A coil winder drives a thin steel ring by friction from inside, and this is the gripping surface of each driven roller. The aluminium roller has a track 2.9 wide with a floor 16 across, between rims 22 across. The polished bore of the ring, 2.8 wide, runs in that track, and its surface passes 10.0 mm from the roller's axis. A belt presses the ring on with up to 40 N, and the roller turns at 4,500 rpm. It must not mark the ring or creep round the roller, and it runs dry. There are two a machine, so 400 a year.

Steel on bare aluminium would slip and leave metal on the ring, so the contact is polyurethane rubber, which grips dry and resists wear. It is moulded straight into the track. That fills the full 2.9 width, and avoids stretching a separate band over the 22 mm rims. Polyurethane does not hold reliably to bare aluminium, so the track is first blasted, degreased and coated with a bonding primer; this bonds the tyre to the floor and keeps it from creeping.

The tyre is 20.4 across, 0.2 proud of the line on which the ring runs. The ring therefore always squeezes it, by 0.2 in a wall of 2.2, or 9%. This keeps it driving when the belt is set loose. The rims stand 0.8 above the tyre and still guide the ring sideways. The edges are left square, because the track's walls support them.

The part in FreeCAD (millimetres):

```python
"""Roller tyre."""

import FreeCAD as App
import Part
from FreeCAD import Vector

END_PLAY = 0.1
RING_W = 2.8
ROLLER_D = 20
TRACK_W, TYRE_BORE, TYRE_SQUEEZE = RING_W + END_PLAY, 16, 0.2  # a tyre is bonded into each driven roller's track


def make_roller_tyre():
    base = Vector(0, 0, -TRACK_W / 2)
    tyre = Part.makeCylinder(ROLLER_D / 2 + TYRE_SQUEEZE, TRACK_W, base)
    bore = Part.makeCylinder(TYRE_BORE / 2, TRACK_W, base)
    return tyre.cut(bore)


result = make_roller_tyre()
Part.show(result)
```
